- Carries a robot's tilting wrist between two cheeks and houses the wrist's two motors.
- Datum: where forearm axis and tilt axis cross.
- Tube: face 340 mm behind; spigot 52 mm, six M6 on a 63 mm circle, 5 mm pin at 31.5 mm radius.
- Wrist: 81 mm wide, tilts ±135°; its front edge sweeps 108 mm radius.
- One cheek takes a reducer: 70 mm body, seat 49 mm from the middle, eight M3 on an 80 mm circle. The other takes a 50 × 65 × 7 bearing, at 44 to 51 mm.
- Motors: 60 mm square, 98 mm long, crosswise, 165 and 247.5 mm behind, facing opposite sides. Their plates, 68 × 88 mm, slide on planes 46 mm from the middle.
- Belt covers seat 54 mm from the middle.
- Leads and air tubes come in from the tube through a 40 mm way, gripped by two rubber discs in a seat 44 mm wide and 6 mm deep.
- On top: three air outlets M8 × 0.75, 206 mm behind, and the tool socket M16 × 1.5, 232 mm behind.
- Zeroing: a 6 mm gauge pin passes through the reducer's cheek into the wrist, 46.5 mm ahead and 35.5 mm below.
- Loads: 300 N at 101 mm ahead, 51 N·m about the tilt axis.
- IP54; 400 yearly.

Cheeks and motor housing in one piece keep both wrist seats in line without a joint between them. Sand-cast A356 with one core suits 400 a year: the core forms the motor bay and leaves through the two side windows that the motors need anyway.

The slot stays as cast. At 84 mm it leaves 1.5 mm beside the wrist, and the cheeks are 12 mm thick after milling. Its floor lies 68 mm behind the tilt axis in the middle and slopes back to about 125 mm at top and bottom. With a straight floor, the wrist's front edge would strike at 135°.

Strength is ample: 300 N at the slot's root gives about 68 N·m, which two upright cheeks about 110 mm high carry at under 2 MPa. With the fork rolled on its side, the reducer's cheek alone sees about 68,000/(110 × 12²/6) = 26 MPa. The bay's roof is about 7.5 mm thick and takes the threads of the air outlets and the tool socket.

The seats for wrist, motors and tube are milled from both sides and the rear, and the outlets' threads from the top.

The model, in CadQuery:

```python
"""Fork."""

import math
import cadquery as cq

FOREARM_LENGTH = 678
DRAFT = 1.5
STOCK = 3  # usual allowance on cast faces that are machined; this blank has 3.5 on its sides at the parting, and 4 at the rear
SPOT = 2  # depth of a spot face
PLAY = 0.04  # a spigot is this much under its bore
PITCH = {4: 0.7, 6: 1}
TAP_DRILL = {4: 3.3, 6: 5}
SMALL_DOWEL = 5
GAUGE_PIN = 6  # zeroing: at 0 degrees it passes through one link of an axis into a reamed hole in the other


def level(z, way=1, x=0, y=0):
    """A face that looks up (or down); sketches on it read x, y (or x, -y)."""
    return cq.Plane((x, y, z), (1, 0, 0), (0, 0, way))


def side(y, way=-1, x=0, z=0):
    """A face that looks to the right side (or the left); sketches on it read x, z (or x, -z)."""
    return cq.Plane((x, y, z), (1, 0, 0), (0, way, 0))


def end(x, way=1, y=0, z=0):
    """A face that looks forward (or back); sketches on it read y, z (or y, -z)."""
    return cq.Plane((x, y, z), (0, 1, 0), (way, 0, 0))


def polar(r, angle, x=0, y=0):
    return x + r * math.cos(math.radians(angle)), y + r * math.sin(math.radians(angle))


def ring(pcd, count, start=0):
    return [polar(pcd / 2, start + 360 * k / count) for k in range(count)]


def oblong(u0, u1, v0, v1, r):
    return [(u1 - r, v0 + r, r), (u1 - r, v1 - r, r), (u0 + r, v1 - r, r), (u0 + r, v0 + r, r)]


def tangents(arcs, inset=0):
    """For each arc (centre u, v, radius) of an anticlockwise outline: its start, middle and end."""
    normals = [math.atan2(b[1] - a[1], b[0] - a[0]) - math.acos((a[2] - b[2]) / math.dist(a[:2], b[:2])) for a, b in zip(arcs, arcs[1:] + arcs[:1])]
    spans = []
    for (u, v, r), before, after in zip(arcs, normals[-1:] + normals, normals):
        sweep = (after - before) % math.tau
        spans.append([polar(r - inset, math.degrees(before + sweep * t), u, v) for t in (0, 0.5, 1)])
    return spans


def outline(face, arcs, inset=0):
    """The closed wire of these arcs and the straight lines that touch them."""
    spans = tangents(arcs, inset)
    wire = cq.Workplane(face).moveTo(*spans[0][0]).threePointArc(*spans[0][1:])
    for start, middle, finish in spans[1:]:
        wire = wire.lineTo(*start).threePointArc(middle, finish)
    return wire.close()


def ruled(*sections):
    """A body with straight walls from each outline to the next."""
    return cq.Workplane(obj=cq.Solid.makeLoft([section.val() for section in sections], True))


def drafted(arcs, face, half, draft=DRAFT):
    """A cast body from face(-half) to face(half), widest at the parting in the middle."""
    return ruled(*[outline(face(s), arcs, abs(s) * math.tan(math.radians(draft))) for s in (-half, 0, half)])


def turned(face, spots, profile):
    """Bodies of revolution about the face's normal, at these spots. Corners are (diameter, height)."""
    body = cq.Workplane("XZ").polyline([(d / 2, h) for d, h in profile]).close().revolve(360, (0, 0), (0, 1)).val()
    return cq.Workplane(face).pushPoints(spots).eachpoint(lambda place: body.moved(place), True)


def drilled(face, spots, d, depth, thread=0):
    """Blind holes that end in the drill's point; thread: tapped so deep."""
    core = TAP_DRILL[d] if thread else d
    step = [(d, -thread), (core, -thread)] if thread else []
    return turned(face, spots, [(0, 0), (d, 0), *step, (core, -depth), (0, -depth - 0.3 * core)])


def tapped(face, spots, d, depth):
    return drilled(face, spots, d, depth + 3 * PITCH[d], depth)


def through(face, spots, d, depth, above=0):
    """Flat-ended holes; above: how far the metal stands over the face."""
    return cq.Workplane(face).workplane(offset=above).pushPoints(spots).circle(d / 2).extrude(-depth - above)


def seat(face, d, depth, lead):
    """A bore with a flat floor and a lead-in chamfer, round the origin of the face at its mouth."""
    return turned(face, [(0, 0)], [(0, 0), (d + 2 * lead, 0), (d, -lead), (d, -depth), (0, -depth)])


TUBE_END = 338
FORK_SPIGOT = 52
TUBE_WAY = 40
FORK_BOLTS = ring(63, 6, 30)
FORK_DOWEL = [(31.5, 0)]
FORK_REAR, FORK_Y, SLOT_Y, SLOT_X = TUBE_END - FOREARM_LENGTH, 54, 42, (-68, -129)
FORK_SIDE = [(2, 0, 53), (-95, -443.5, 500), (-205, -443.5, 500), (-310, 33, 14), (-310, -33, 14), (-205, 443.5, 500), (-95, 443.5, 500)]
MOTOR_BAY = [(-91, 0, 8), (-132, 41, 8), (-218, -251, 300), (-300, 29, 10), (-300, -29, 10), (-218, 251, 300), (-132, -41, 8)]
BELT_PITCH = 3
PULLEY_TEETH = 40
BELT_5_TEETH = 150
BELT_6_TEETH = 205
MOTOR_5_X, MOTOR_6_X = (-(teeth - PULLEY_TEETH) * BELT_PITCH / 2 for teeth in (BELT_5_TEETH, BELT_6_TEETH))
LEDGE_Y = 46
MOTOR_PLATE_BOLTS = [(u, v) for u in (-20, 20) for v in (-37.5, 37.5)]
SEAT_5 = -49
WAVE_5_FLANGE = 86
WAVE_5_BODY = 70
WAVE_5_BOLTS = ring(80, 8)
ZERO_5_AT = (46.5, -35.5)
SUPPORT_BEARING, SUPPORT_Y = (50, 65, 7), 44
COVER_BOLTS = [(50, 0)] + [(x, k * z) for x, z in ((10, 47.5), (-71, 51.5), (-152, 51.5), (-233, 51), (-311, 39)) for k in (1, -1)]
FORK_FACES = [outline(side(k * FORK_Y, k), FORK_SIDE, -12).extrude(6) for k in (-1, 1)]
FORK_LEDGES = [outline(side(k * LEDGE_Y, k), oblong(-290, -122, -44.5, 44.5, 10.5)).extrude(FORK_Y - LEDGE_Y + 1) for k in (-1, 1)]
FORK_COVER_SCREWS = [tapped(side(k * FORK_Y, k), COVER_BOLTS, 4, 7) for k in (-1, 1)]
FORK_PLATE_SCREWS = [through(side(k * LEDGE_Y, k, x), MOTOR_PLATE_BOLTS, 4, 9) for k, x in ((-1, MOTOR_5_X), (1, MOTOR_6_X))]
FORK_RECESS_5 = seat(side(-FORK_Y), WAVE_5_FLANGE + 1, FORK_Y + SEAT_5, 0.5)
FORK_PILOT_5 = through(side(SEAT_5), [(0, 0)], WAVE_5_BODY + PLAY, -SEAT_5 - SLOT_Y + 0.5)
FORK_RING_SEAT = seat(side(SEAT_5), WAVE_5_BODY + 3, 2.7, 0.3)  # for an O-ring round the reducer
FORK_CASE_5 = through(side(SEAT_5), WAVE_5_BOLTS, 3, -SEAT_5 - SLOT_Y + 0.5)
RETAINER_Y = SUPPORT_Y + SUPPORT_BEARING[2]
FORK_RECESS_6 = seat(side(FORK_Y, 1), WAVE_5_FLANGE + 1, FORK_Y - RETAINER_Y, 0.5)
FORK_BEARING_SEAT = seat(side(RETAINER_Y, 1), SUPPORT_BEARING[1], SUPPORT_BEARING[2], 0.5)
FORK_BEARING_LIP = through(side(SUPPORT_Y, 1), [(0, 0)], 61, SUPPORT_Y - SLOT_Y + 0.5)
RETAINER_SCREWS = through(side(RETAINER_Y, 1), ring(78, 4, 45), 3, RETAINER_Y - SLOT_Y)
FORK_BACK = cq.Workplane(end(FORK_REAR, -1)).circle(104 / 2).extrude(STOCK + 2)
PILOT_DEPTH = 4
FORK_PILOT = seat(end(FORK_REAR, -1), FORK_SPIGOT, PILOT_DEPTH, 0.5)
GRIP_DISC_T = 3
FORK_GRIP_SEAT = seat(end(FORK_REAR + PILOT_DEPTH, -1), 44, 2 * GRIP_DISC_T, 0.5)
FORK_TUBE_SCREWS = tapped(end(FORK_REAR, -1), FORK_BOLTS, 6, 15)
AIR_AT = [(-206, y) for y in (-16, 0, 16)]
AIR_SPOTS = through(level(56.5), AIR_AT, 12, SPOT, 1)
AIR_OUTLETS = through(level(56.5 - SPOT), AIR_AT, 8, 7)
FORK_EARTH = through(side(-LEDGE_Y), [(-262, 38)], 5, 9)
FORK_DOWEL_HOLE = drilled(end(FORK_REAR, -1), FORK_DOWEL, SMALL_DOWEL, 6.5)
FORK_ZERO = through(side(-FORK_Y), [ZERO_5_AT], GAUGE_PIN, FORK_Y - SLOT_Y)
IO_AT = [(-232, -24)]
IO_SPOT = through(level(56), IO_AT, 21, SPOT, 1)  # the tool's socket
IO_THREAD = through(level(56 - SPOT), IO_AT, 16, 7)


def fork_blank():
    """Parted on z = 0."""
    profile = outline(side(70), FORK_SIDE, -0.01).extrude(140).union(
        outline(side(0), [FORK_SIDE[0], (*ZERO_5_AT, 6)], 0.05).extrude(70))
    neck = ruled(
        outline(end(-318), oblong(-53, 53, -45, 45, 14)),
        outline(end(-331), oblong(-49, 49, -46.5, 46.5, 38)),
        outline(end(FORK_REAR), oblong(-47.2, 47.2, -47.2, 47.2, 46.5)),
        outline(end(FORK_REAR - 4), oblong(-47.2, 47.2, -47.2, 47.2, 46.5)),
    ).intersect(drafted(oblong(FORK_REAR - 4, -300, -60, 60, 3), level, 60))
    slot = ruled(*[outline(level(z), oblong(x, 90, -y, y, 4))
        for z, x, y in ((-60, SLOT_X[1], SLOT_Y + 1.3), (0, SLOT_X[0], SLOT_Y), (60, SLOT_X[1], SLOT_Y + 1.3))])
    return (
        drafted(oblong(-325, 70, -FORK_Y - 3.5, FORK_Y + 3.5, 3), level, 60, 1.2)
        .intersect(profile)
        .union(neck)
        .cut(slot)
    )


def fork_room():
    """Motor bay, its two windows and the cable way: one core"""
    return (
        drafted(MOTOR_BAY, side, 38, 1)
        .faces("<Y").edges().fillet(4)
        .faces(">Y").edges().fillet(4)
        .union(outline(side(FORK_Y + 5), oblong(-294, -129, -33, 33, 6)).extrude(2 * (FORK_Y + 5)))
        .union(cq.Workplane(end(FORK_REAR - 5)).circle(TUBE_WAY / 2).extrude(-300 - (FORK_REAR - 5)))
    )


fork = fork_blank().cut(fork_room())
for tool in (
    *FORK_FACES, *FORK_LEDGES, FORK_RECESS_5, FORK_PILOT_5, FORK_RECESS_6, FORK_BEARING_SEAT, FORK_BEARING_LIP, FORK_BACK, FORK_PILOT, FORK_GRIP_SEAT,
    *FORK_COVER_SCREWS, *FORK_PLATE_SCREWS, RETAINER_SCREWS, FORK_TUBE_SCREWS, AIR_SPOTS, AIR_OUTLETS, FORK_EARTH,
    FORK_RING_SEAT, FORK_CASE_5, FORK_DOWEL_HOLE, FORK_ZERO, IO_SPOT, IO_THREAD,
):
    fork = fork.cut(tool)

result = fork
```
